Two of these carry each electronics tray above the 2.28 mm aluminium floor of a sealed robot hull, 367 mm wide between its walls. The tray weighs up to 2 kg with its equipment, is 3 mm thick and 290 mm long, and has two 4.5 mm holes over each bar, 260 mm apart and centred on the hull; screw ends stand out 3 mm below it, so it must sit at least 10 mm above the floor. Kerbs shake it with up to 10 g, the floor may not be pierced, the tray must come out from above, and 400 bars are needed a year.

The load is small: 2 × 9.81 × 10 = 196 N on four screws, or 49 N each. What settles the section is the thread. An M4 hole 11 mm deep in a 15 mm high bar leaves 4 mm of metal below it, so the hull floor stays whole and sealed. At 12 mm wide there are 4 mm on each side of the thread.

That height also leaves 12 mm between the tray's screw ends and the floor.

I saw the bar from 6061-T6 flat stock, which can be welded to the floor, and tap both holes in a jig at 260 mm. It is 300 mm long, 20 mm past each hole. It ends about 34 mm short of each hull wall, so its length needs no fitting.

The part in build123d (millimetres):

```python
"""Tray bar."""

from build123d import *

TRAY_BAR = (12, 15)
TRAY_SCREWS = [(x, y) for x in (-72, 72) for y in (-130, 130)]
X = Vector(1, 0, 0)
Y = Vector(0, 1, 0)
Z = Vector(0, 0, 1)
CENTRE = [(0, 0)]
SKETCH_PLANES = {"x": (Plane.YZ, X), "y": (Plane.XZ, Y), "z": (Plane.XY, Z)}


def discs(d, points=CENTRE):
    with BuildSketch() as sketch:
        with Locations(*points):
            Circle(d / 2)
    return sketch.sketch


def laid(sketch, level, axis="z"):
    """The sketch across an axis. Its coordinates are (y, z) across x, (x, z) across y and (x, y) across z."""
    plane, way = SKETCH_PLANES[axis]
    return Pos(way * level) * plane.location * sketch


def pad(sketch, start, end, axis="z", mode=Mode.ADD):
    extrude(laid(sketch, min(start, end), axis), amount=abs(end - start), dir=SKETCH_PLANES[axis][1], mode=mode)


def pocket(sketch, start, end, axis="z"):
    pad(sketch, start, end, axis, Mode.SUBTRACT)


def holes(points, d, start, end, axis="z"):
    pocket(discs(d, points), start, end, axis)


with BuildPart() as bar:
    Box(TRAY_BAR[0], 300, TRAY_BAR[1])
    holes([(0, y) for _, y in TRAY_SCREWS[:2]], 4, TRAY_BAR[1] / 2 - 11, TRAY_BAR[1] / 2)

result = bar.part
```
